Two of a 46 g quadcopter's four rotors turn clockwise seen from above, and this propeller is for them, 600,000 a year. It presses onto a 1 mm shaft that ends 5 mm above the motor's face, over an arm whose top is 1 mm above that face, and should lift about 20 g at 38,000 rpm on 0.7 N mm. A guard leaves it a radius of 27 mm; with the arms folded, a parallel propeller lies beside it, 6.0 mm between centre lines and its shaft 12 mm further along, and users will knock it against things and replace it by hand.

The folded neighbour leaves only a narrow strip, so there are two blades, no more than 6.1 mm wide. The widest part, 12.5 mm out, comes beside the neighbour's hub.

The diameter is 45 mm, which leaves 4.4 mm to the guard. With a pitch of 19 mm I estimate that it takes the rated 0.7 N mm and lifts 20 g, to be tested.

It is moulded in PP, which gives when it strikes something. The edges are 0.2 mm thick and fill from a crest of about 0.9 mm at mid-blade. Each blade weighs about 0.062 g and pulls outward with some 11 N at full speed, or about 5 MPa on the 2.3 mm² where it leaves the hub.

The 3.8 mm hub starts 0.4 mm above the arm. Its 0.96 mm bore grips the shaft by friction and has a lead-in, so a new one presses on without glue.

Without a mark, nothing would tell it from the propeller for the two counter-clockwise rotors, and on one of those it would push down instead of lifting. So each blade has a letter A on top near the hub, 2 mm high and raised 0.2 mm. I ask the other propeller's designer for a B of the same size, and the arms' designer for the letter of its propeller on top of each arm, between body and motor, 2 mm high and sunk 0.2 mm.

The model, in build123d:

```python
"""Propeller A, as it sits on the quadcopter: z points up from the floor that the feet stand on, and the motor's face lies at MOTOR_Z, 26.1 mm."""

import math
from build123d import *

WALL = 1
DRAFT = 1
POD_TOP = 27.1
SHAFT_D = 1
SHAFT_OUT = 5
MOTOR_Z = POD_TOP - WALL
SHAFT_GRIP = 0.04
BLADE = [(1.2, 2.6, 0, 1.1), (4.5, 4.3, 0.05, 1), (8, 5.5, 0.15, 0.9), (12.5, 6.1, 0.3, 0.85), (16, 5.6, 0.35, 0.85), (18.8, 4.6, 0.35, 0.8), (20.8, 3.4, 0.25, 0.75), (22, 2.2, 0.15, 0.65), (22.6, 0.9, 0.1, 0.5)]
PROP_PITCH, ROOT_EASE = 19, 7  # takes the motor's rated torque at 38000 rpm, and lifts 20 g; the twist eases off toward the hub
BLADE_LAND, BLADE_CREST = 0.2, 0.38  # thickness at the edges, and how far along the chord from the leading edge BLADE's thickness is set; the curve peaks near mid-chord
HUB_D, HUB_BOTTOM, HUB_TOP, PROP_Z = 3.8, 27.5, 33, 30.6
HUB_DISH = (1, 2.4, 0.25)  # the ring round the pip on the hub's top
LETTER_AT, LETTER_RISE = 6, 0.2  # the A on each blade: its middle's distance from the shaft, and how far it stands above the blade
UP = (Align.CENTER, Align.CENTER, Align.MIN)


def level(z):
    return Plane.XY.offset(z)


def post(at, d, z0, z1, draft=DRAFT):
    """A boss or core pin, d across at z0, which narrows by its draft on the way to z1."""
    r = d / 2 - abs(z1 - z0) * math.tan(math.radians(draft))
    with BuildPart() as solid:
        with Locations((*at, min(z0, z1))):
            if draft:
                Cone(*((d / 2, r) if z1 > z0 else (r, d / 2)), abs(z1 - z0), align=UP)
            else:
                Cylinder(r, abs(z1 - z0), align=UP)
    return solid.part


def blade_slope(r):
    return PROP_PITCH / (2 * math.pi * math.hypot(r, ROOT_EASE))


hand = -1

crest = hand * (1 - 2 * BLADE_CREST)
with BuildPart() as blade:
    for r, chord, lead, thick in BLADE:
        y, z, land = chord / 2, hand * chord / 2 * blade_slope(r), BLADE_LAND / 2
        with BuildSketch(Plane((r, hand * lead, lead * blade_slope(r)), (0, 1, 0), (1, 0, 0))):
            with BuildLine():
                Polyline((-y, land - z), (-y, -land - z), (y, z - land), (y, z + land))
                Spline((y, z + land), (crest * y, crest * z + thick - land), (-y, land - z))
            make_face()
    loft()
    with BuildPart():  # the letter A, whose top follows the blade's
        with BuildSketch():
            with Locations((LETTER_AT, 0)):
                Polygon((-1, -1), (1, -1), (0.25, 1), (-0.25, 1), align=None)
                Polygon((-0.6, -1), (0.6, -1), (0.4, -0.5), (-0.4, -0.5), align=None, mode=Mode.SUBTRACT)
                Polygon((-0.25, -0.1), (0.25, -0.1), (0, 0.5), align=None, mode=Mode.SUBTRACT)
        extrude(amount=2)
        add(Pos(0, 0, LETTER_RISE) * blade.part, mode=Mode.INTERSECT)
with BuildPart() as prop:
    with Locations((0, 0, PROP_Z)):
        with PolarLocations(0, 2):
            add(blade.part)
    with BuildPart() as hub:
        add([post((0, 0), HUB_D, PROP_Z, z) for z in (HUB_BOTTOM, HUB_TOP)])
        fillet(hub.edges().group_by(Axis.Z)[-1], 0.4)
    with BuildSketch(level(HUB_TOP)):
        Circle(HUB_DISH[1] / 2)
        Circle(HUB_DISH[0] / 2, mode=Mode.SUBTRACT)
    extrude(amount=-HUB_DISH[2], mode=Mode.SUBTRACT)
    add(post((0, 0), SHAFT_D - SHAFT_GRIP, HUB_BOTTOM, MOTOR_Z + SHAFT_OUT, 0), mode=Mode.SUBTRACT)  # pressed on the motor's 1 mm shaft
    add(post((0, 0), SHAFT_D + 0.5, HUB_BOTTOM, HUB_BOTTOM + 0.35, 45), mode=Mode.SUBTRACT)

result = prop.part
```
